A 50 mm cable conduit leaves a robot's elbow behind the motors and needs a fixed point there. Make a bracket that carries its clip.

It mounts on the narrow edge of an 18 mm thick motor plate. That edge has two M5 threads, 18 mm apart, one above the other. Taking the lower thread as origin, the clip's M5 screw belongs 251.5 mm to the rear and 18 mm down, on the outer side. The clip's tab is 2 mm thick, and its screw is 8 mm long.

A motor's flange lies 1.7 mm inboard of the mounting edge, so nothing may stand inward there. The conduit can pull with 50 N in any direction as the elbow moves. The surroundings are industrial, with occasional splashes. Quantity is 300 a year.

Both screw points can lie in one plane, so the bracket stays flat. It is cut by laser from 6 mm S235, drilled, tapped, tumbled and powder-coated, with no bend to set.

The sideways pull decides the thickness. With 50 N at 250 mm, a strip 44 mm high and 6 mm thick sees 12,500 / 264 = 47 MPa, and its end moves about 1.6 mm. At half the thickness it would move eight times as far.

Two 5.5 mm holes match the threads in the plate's edge. A downward pull loads them as a pair: 50 × 251.5 / 18 = 700 N on each screw. The clip's M5 thread goes right through. With the 2 mm tab, the 8 mm screw ends flush with the inner face. The corners are rounded by 4 to 10 mm.

The model, in CadQuery:

```python
"""Stay. x points forward, y up and z outward; the inner face lies on z = 0, and the brief's origin, the lower thread, at (93.5, -70)."""

import cadquery as cq

CLEAR = {3: 3.4, 4: 4.5, 5: 5.5, 6: 6.6, 8: 9, 10: 11, 12: 13.5, 16: 17.5, 20: 22}

CASE_REAR = 100
STAY_SCREWS = (-70, -52)
STAY_SCREW_Z = 6.5  # from the motor plate's front face to its threads, which so clear the recess for the motor in its rear face
BRACKET_T = 6
STAY_CLIP = (-158, -88)
STAY_FEET = [(CASE_REAR - STAY_SCREW_Z, y) for y in STAY_SCREWS]
STAY_END = CASE_REAR - STAY_SCREW_Z + 9
STAY = [
    (STAY_END, -100),
    (STAY_END, -42),
    (40, -42),
    (10, -60),
    (-90, -60),
    (-120, -52),
    (-176, -52),
    (-176, -104),
    (10, -104),
]

stay = (
    cq.Workplane("XY")
    .polyline(STAY)
    .close()
    .extrude(BRACKET_T)
    .edges("|Z and (not <X) and (not >X)")
    .fillet(10)
    .edges("|Z and <X")
    .fillet(8)
    .edges("|Z and >X")
    .fillet(4)
)

# holes for the screws, and the thread for the conduit clip
stay = (
    stay.faces(">Z")
    .workplane(origin=(0, 0, 0))
    .pushPoints(STAY_FEET)
    .hole(CLEAR[5])
    .faces(">Z")
    .workplane(origin=(0, 0, 0))
    .pushPoints([STAY_CLIP])
    .hole(5)
)

result = stay
```
